Needed: the rear cover of an outdoor robot, which also lets rain off its deck. In mm: x from the mid-plane, y rearward from the drive axle, z from the floor.

- Side shells end at y 286.
- Deck: z 429.5 to 432, rear edge y 392. M5 at x ±86, y 384.
- Floor: underside z 186. At y 382.5 it bends up into a rear wall, with an outer radius of 5. M5 at x ±105, y 330. Nuts 2 high hang below it at x ±82, y 278 and 338. The cover goes on from behind.
- Castor bracket through the bottom: x ±58, back to y 382.
- Stop button, 30 across, on the deck at x 56, y 368.
- Rear face near y 441, at z 350: range sensors of 18 at x ±70, M16 socket at x −28.
- Tow tubes of 16 at x ±78, z 228, in grommets for a 21 hole in a 3 wall.
- Tow straps, x 103 to 133, pass behind at y 443 and above at z 438.
- IP54; 50 a year; no mould.

Rain collects in the well where the deck lies, so the drain comes first. A channel 20 mm wide cuts through the rim. Its lip reaches 6 mm under the deck's edge, 1 mm below the sheet, and the bed slopes by 6 in 55: it falls about 3.5 mm over the 32 mm to where it leaves the sloping rear. It works with the robot level or nose up; nose down, the water runs forward. The 1 mm gap round the deck's edge is open to the inside, and water creeps through it, so a bead of silicone closes it there and under the ledge.

Printing in PA12 makes this channel in one piece with the 3 mm shell and needs no mould. Flat bosses 28 mm across give sensors and socket an even seat on the curved rear. The tow tubes pass a sloping wall, so each gets a flat seat thinned to the 3 mm that its grommet grips.

Slots in the belly are open towards the front and let the shell slide past the nuts under the floor. Behind the floor's bend, the plain edge of the notch for the castor bracket would leave a slot 128 mm wide and about 2.4 mm high, right over the castor wheel. Dust, spray and a 1 mm wire would pass it, and the cover would miss IP54. So a lip 3 mm thick stands on the belly behind the bend. It rises to z 196, 5 mm past the bend, stays 0.5 mm off the rear wall, and reaches 8 mm beyond the notch on each side. A 4 mm bead of silicone goes along the foot of its front face before the shell slides on, and is squeezed into the gap and the corners at both ends. The inside then has no drain, and IP54 relies on this bead, the one round the deck's edge and tight seams. The beads are laid at fitting and aren't drawn. The ledge that rests on the deck is cut away round the stop button.

The model, in CadQuery:

```python
"""Tail shell."""

import cadquery as cq

WALL, SEAM = 3, 0.4
FLOOR_Z, DECK_Z = 186, 432  # underside of the chassis floor, top of the deck
BELLY_Z = FLOOR_Z - WALL
HOOD_END, SHELL_SPLIT = -20, 286
HULL = [(BELLY_Z - 8, 164, 394, 88), (250, 178, 425, 96), (340, 185, 440, 100), (400, 181, 431, 88), (460, 154, 392, 54)]  # z, half width, rear, corner
SHEER = [(-30, 455), (25, 445), (110, 439), (260, 437), (450, 437)]  # y, z of the rim round the deck
WELL_X, WELL_Y, WELL_R, LEDGE = 146, 392, 45, 16
SCUPPER_W, SCUPPER_LAP, SCUPPER_GAP, SCUPPER_FALL = 20, 6, 1, 6  # it drains the deck's well over the tail
SONAR_D, SONAR_REAR = 18, (70, 350)
TAIL_Y, TRAILER_SOCKET_X = 441, -28
SHELL_TOP_SCREWS = [(138, 40), (138, 240), (86, 384)]  # x, y; the last holds the tail
SHELL_FOOT_SCREWS = [(149, 85), (149, 240), (105, 330)]
SHEET = 2.5
DECK_UNDER = DECK_Z - SHEET
DRIVER_Y = 308
STOP_AT = (56, 368)
TOW_Z = 228
TOW_BOLT_X = 78
TOW_SEAL_Y, TOW_SEAL_HOLE = 420, 21  # the grommets round the tow tubes
SIDES = (1, -1)
CLEAR = {2: 2.4, 3: 3.4, 4: 4.5, 5: 5.5, 6: 6.6, 8: 9, 10: 11, 12: 13}  # ISO 273 medium, but fine for M12


def corners(wide, long, x=0, y=0):
    return [(x + i * wide / 2, y + j * long / 2) for i in SIDES for j in SIDES]


def both(points):
    """Each point and its twin on the other side."""
    return [(s * x, y) for x, y in points for s in SIDES]


def outline(x, front, rear, radius):
    """A sketch of half width x, with its rear corners rounded."""
    points = [(x, front), (x, rear), (-x, rear), (-x, front), (x, front)]
    return cq.Sketch().polygon(points).vertices(">Y").fillet(radius).reset()


def block(x0, x1, y0, y1, z0, z1):
    return cq.Workplane("XY").box(x1 - x0, y1 - y0, z1 - z0, centered=False).translate((x0, y0, z0))


def upright(d, points, z, length):
    """Cylinders at points (x, y), from z upwards."""
    return cq.Workplane("XY", origin=(0, 0, z)).pushPoints(points).circle(d / 2).extrude(length)


def forward(d, points, y, length):
    """Cylinders at points (x, z), from y towards the front."""
    return cq.Workplane("XZ", origin=(0, y, 0)).pushPoints(points).circle(d / 2).extrude(length)


def deck_well(grow, z0, z1):
    sketch = outline(WELL_X + grow, -60, WELL_Y + grow, WELL_R + grow)
    return cq.Workplane("XY", origin=(0, 0, z0)).placeSketch(sketch).extrude(z1 - z0)


def hull_body(wall):
    """The middle body and tail, with the well that the deck lies in."""
    sections = []
    for (z, x, y, r), slope in zip(HULL, (1.1, 1.05, 1, 1.05, 1.25)):
        sketch = outline(x - wall * slope, HOOD_END + SEAM - wall, y - wall * slope, r - wall)
        sections.append(sketch.faces().val().outerWire().moved(cq.Location((0, 0, z))))
    side = (
        cq.Workplane("YZ")
        .spline([(y, z - wall) for y, z in SHEER])
        .lineTo(450, BELLY_Z + wall)
        .lineTo(-30, BELLY_Z + wall)
        .close()
        .extrude(200, both=True)
    )
    return (
        cq.Workplane(obj=cq.Solid.makeLoft(sections))
        .intersect(side)
        .cut(deck_well(wall, DECK_Z + WALL - wall, 500))
    )


half, lip, sill, ledge = SCUPPER_W / 2, WELL_Y - SCUPPER_LAP, DECK_UNDER - SCUPPER_GAP, DECK_Z + WALL
bed = [(lip, sill), (TAIL_Y, sill - SCUPPER_FALL)]
scupper = (  # its lip reaches under the deck's edge; silicone closes the gap between them
    cq.Workplane("YZ")
    .polyline([*((y, z - WALL) for y, z in bed), (TAIL_Y, ledge), (lip, ledge)])
    .close()
    .extrude(half + WALL, both=True)
    .intersect(hull_body(1))
    .cut(deck_well(SCUPPER_GAP, sill, DECK_Z))
)
channel = (  # the scupper's channel through ledge and rim
    cq.Workplane("YZ")
    .polyline([*bed, (TAIL_Y, 480), (lip - LEDGE, 480), (lip - LEDGE, sill)])
    .close()
    .extrude(half, both=True)
)

tail = (
    hull_body(0)
    .cut(hull_body(WALL))
    .union(scupper)
    .cut(channel)
    .intersect(block(-200, 200, SHELL_SPLIT + SEAM, 460, 150, 480))
    .cut(block(-64, 64, 280, 383, 150, FLOOR_Z + 1))  # notch for the castor bracket
    .union(block(-72, 72, 383, 383 + WALL, FLOOR_Z - 1, FLOOR_Z + 10))  # lip behind the floor's bend; a bead of silicone seals it to the rear wall
)

DRIVER_HOLES = corners(164, 60)
for x, y in DRIVER_HOLES:  # slots in the belly for the nuts under the floor
    tail = tail.cut(block(x - 5, x + 5, SHELL_SPLIT - 20, DRIVER_Y + y + 5, BELLY_Z, FLOOR_Z))

tail = (
    tail.cut(deck_well(-LEDGE, DECK_Z - 1, DECK_Z + WALL + 1))
    .cut(upright(CLEAR[5] + 0.5, both(SHELL_TOP_SCREWS[2:]), DECK_Z, WALL))
    .cut(upright(CLEAR[5] + 0.5, both(SHELL_FOOT_SCREWS[2:]), BELLY_Z, WALL))
)

seats = [*both([SONAR_REAR]), (TRAILER_SOCKET_X, SONAR_REAR[1])]  # two sonars and the trailer socket
tail = (
    tail.union(forward(28, seats, TAIL_Y, 6))
    .cut(forward(SONAR_D, seats[:2], TAIL_Y, 8))
    .cut(forward(16.3, seats[2:], TAIL_Y, 8))
)

grommets = both([(TOW_BOLT_X, TOW_Z)])  # flat seats in the sloping wall
tail = (
    tail.union(forward(34, grommets, TOW_SEAL_Y + 3, 16))
    .cut(forward(28, grommets, TOW_SEAL_Y + 10, 10))
    .cut(forward(28, grommets, TOW_SEAL_Y - WALL, 15))
    .cut(forward(TOW_SEAL_HOLE, grommets, TOW_SEAL_Y, WALL))
)

stop = block(STOP_AT[0] - 17, STOP_AT[0] + 17, STOP_AT[1] - 30, STOP_AT[1] + 17, DECK_Z, DECK_Z + WALL)
tail = tail.cut(stop.edges("|Z").fillet(16))

result = tail
```
